- A cabinet door of 2 mm steel sheet has its lower corner cut away around a connector panel. This part closes the slit between door and panel along the two cut edges.
- Datum: the inner corner of the cut-out, on the back of the door sheet.
- One cut edge runs 170 mm sideways, the other 378 mm down, at a right angle.
- The door's own rims close both ends. Their inner faces are 168 and 376 mm from the datum, with a 2 mm inside bend radius.
- With the door shut, the panel's face lies 18 mm behind the door sheet. It laps 23 mm behind the upper edge and 10 mm behind the side edge.
- The part mustn't stand out more than 1 mm into the cut-out, or touch the panel.
- 20 a year, painted with the door.

A strip standing on edge behind the cut-out does the job. I make it 16 mm deep, which leaves 2 mm to the panel: the 18 mm slit is nearly closed, and the door still shuts without scraping. It also stiffens two edges that have lost their rim.

It's the door's own 2 mm DC01, so the two weld together easily. One laser-cut strip with a single square bend covers both edges and leaves no gap at the corner. The inside radius is 2 mm.

The faces inside the bend lie flush with the cut edges, so the strip sits behind the door sheet; only the radius fills the corner of the cut-out, by 0.8 mm. Its legs measure 168 and 376 mm over the bend. Each ends 2 mm short of the door's rim, just clear of the rounded inside of that bend.

CAD program (FreeCAD, mm):

```python
"""Door baffle, with the door shut: y into the cabinet, z up.

The origin is on the door's hinge axis, level with the door's lower edge. The brief's datum lies at (-476.2, 3, 378).
"""

import math

import FreeCAD as App
import Part
from FreeCAD import Vector

SHEET = 2  # all folded steel; the inside radius is the same
BEND = 2 * SHEET  # outside radius
JAMB = 326
DOOR_Z = (72, 706)
DOOR_NOTCH, BAFFLE_DEEP = (-153, 450), 16  # it laps over the service panel
HINGE_K = 5.6
HINGE_Y = -1
HINGE_X = JAMB - HINGE_K / 2
DOOR_SHUT = Vector(HINGE_X, HINGE_Y, DOOR_Z[0])

x, z = (edge + SHEET for edge in DOOR_NOTCH)
left, bottom = 3 - JAMB + BEND, DOOR_Z[0] + BEND
centre = Vector(x - BEND, SHEET, z - BEND)
diagonal = Vector(math.sqrt(0.5), 0, math.sqrt(0.5))

# Outside of the sheet
a = Vector(left, SHEET, z)
b = Vector(x - BEND, SHEET, z)
c = Vector(x, SHEET, z - BEND)
d = Vector(x, SHEET, bottom)

# Inside of the sheet
e = Vector(x - SHEET, SHEET, bottom)
f = Vector(x - SHEET, SHEET, z - BEND)
g = Vector(x - BEND, SHEET, z - SHEET)
h = Vector(left, SHEET, z - SHEET)

profile = Part.Wire([
    Part.LineSegment(a, b).toShape(),
    Part.Arc(b, centre + diagonal * BEND, c).toShape(),
    Part.LineSegment(c, d).toShape(),
    Part.LineSegment(d, e).toShape(),
    Part.LineSegment(e, f).toShape(),
    Part.Arc(f, centre + diagonal * SHEET, g).toShape(),
    Part.LineSegment(g, h).toShape(),
    Part.LineSegment(h, a).toShape(),
])
baffle = Part.Face(profile).extrude(Vector(0, BAFFLE_DEEP, 0))

result = baffle.translated(DOOR_SHUT * -1)
Part.show(result)
```
